A machine's coolant tank is filled from outside, through the rear panel, and this neck leads there. The tank ends in a horizontal R3/4 male nipple, whose tip is 34 mm inside the panel's outer face. Its axis lies at the height of the full tank's coolant level. The panel has a 60 mm hole on that axis and is pulled straight back over the neck, once the cap is off. Outside, the neck takes a vented cap facing upward, with an M30x1.5 thread 6 mm long and a 38 mm flange. It also takes a level glass facing rearward, with a G1/2 thread 8 mm long. Nothing may stand more than 100 mm behind the panel. The coolant is water with 40% glycol, from -15 to 22 °C, without pressure. Build rate: 40 a year.

The neck is turned from acetal rod, which glycol doesn't attack and which threads well. At Ø55 it leaves 2.5 mm all round in the panel's hole. It is 106 mm long, and with 13 mm of nipple screwed in it ends 59 mm behind the panel.

A 19 mm bore runs right through. It is the tapping size for the G1/2 glass, so that the rear end needs only its thread, 10 mm deep. The next quarter up, 19.25 mm, would be 0.08 mm over the thread's largest core of 19.17 mm. The core for the nipple's R3/4 thread is drilled 24 mm. Major diameter less pitch, the rule for metric threads, would make it 24.75 mm, which is 0.49 mm over its limit of 24.26 mm. As the axis lies at the coolant's level, the bore stands half full: the glass shows the level, and air above the liquid lets the tank breathe through the cap.

The cap needs a flat seat on a round rod. Milled 19 mm above the axis, the flat is 39.8 mm wide, just enough for the 38 mm flange; at 20 mm it would be too narrow. The mouth is 79 mm from the tank end, which puts the cap's edge 13 mm clear of the panel.

The part in CadQuery (millimetres):

```python
"""Coolant filler. From the tank's nipple out through the rear panel. Its bore stands half full, so that the tank breathes through the cap. The origin is the middle of the tank end; z runs rearward, and -y is up."""

import cadquery as cq

M30_FINE = (30, 1.5)
R_3_4 = (26.441, 1.814, "R3/4")
G_1_2 = (20.955, 1.814, "G1/2")
PIPE_CORE = {R_3_4: 24, G_1_2: 19}  # tapping drills; the largest cores are 24.26 and 19.17
RIM_CHAMFER = 1
FILLER_D = 55
FILLER_L = 106
FILLER_BORE = PIPE_CORE[G_1_2]
FILLER_THREAD = 17
FILLER_MOUTH_Z, FILLER_FLAT, MOUTH_THREAD, GLASS_THREAD = 79, (19, 44), 9, 10  # the flat under the cap: height over the axis, and diameter


def core(thread):
    """Major diameter less pitch, to the nearest drill: stocked in tenths up to 14, and in quarters above. Right for metric threads, too wide for pipe threads, which have drills of their own."""
    if thread in PIPE_CORE:
        return PIPE_CORE[thread]
    d = thread[0] - thread[1]
    return round(d, 1) if d < 14 else round(4 * d) / 4


def tap(thread, depth):
    """A blind thread, up from the origin; its core is drilled three pitches deeper."""
    d, drilled = core(thread), depth + 3 * thread[1]
    drill = (
        cq.Workplane("XZ")
        .polyline([(0, 0), (d / 2, 0), (d / 2, drilled), (0, drilled + 0.3 * d)])
        .close()
        .revolve(360, (0, 0, 0), (0, 1, 0))
    )
    return cq.Workplane("XY").circle(thread[0] / 2).extrude(depth).union(drill)


r, (high, across) = FILLER_D / 2, FILLER_FLAT
mouth = cq.Workplane("XZ", origin=(0, -high, FILLER_MOUTH_Z))

neck = (
    cq.Workplane("XY")
    .circle(r)
    .extrude(FILLER_L)
    .faces("|Z")
    .edges()
    .chamfer(RIM_CHAMFER)
    .cut(cq.Workplane("XY").circle(FILLER_BORE / 2).extrude(FILLER_L))
    .cut(tap(R_3_4, FILLER_THREAD))
    .cut(cq.Workplane("XY", origin=(0, 0, FILLER_L)).circle(G_1_2[0] / 2).extrude(-GLASS_THREAD))
    .cut(mouth.circle(across / 2).extrude(r))
    .cut(mouth.circle(core(M30_FINE) / 2).extrude(-high))
    .cut(mouth.circle(M30_FINE[0] / 2).extrude(-MOUTH_THREAD))
)

result = neck
```
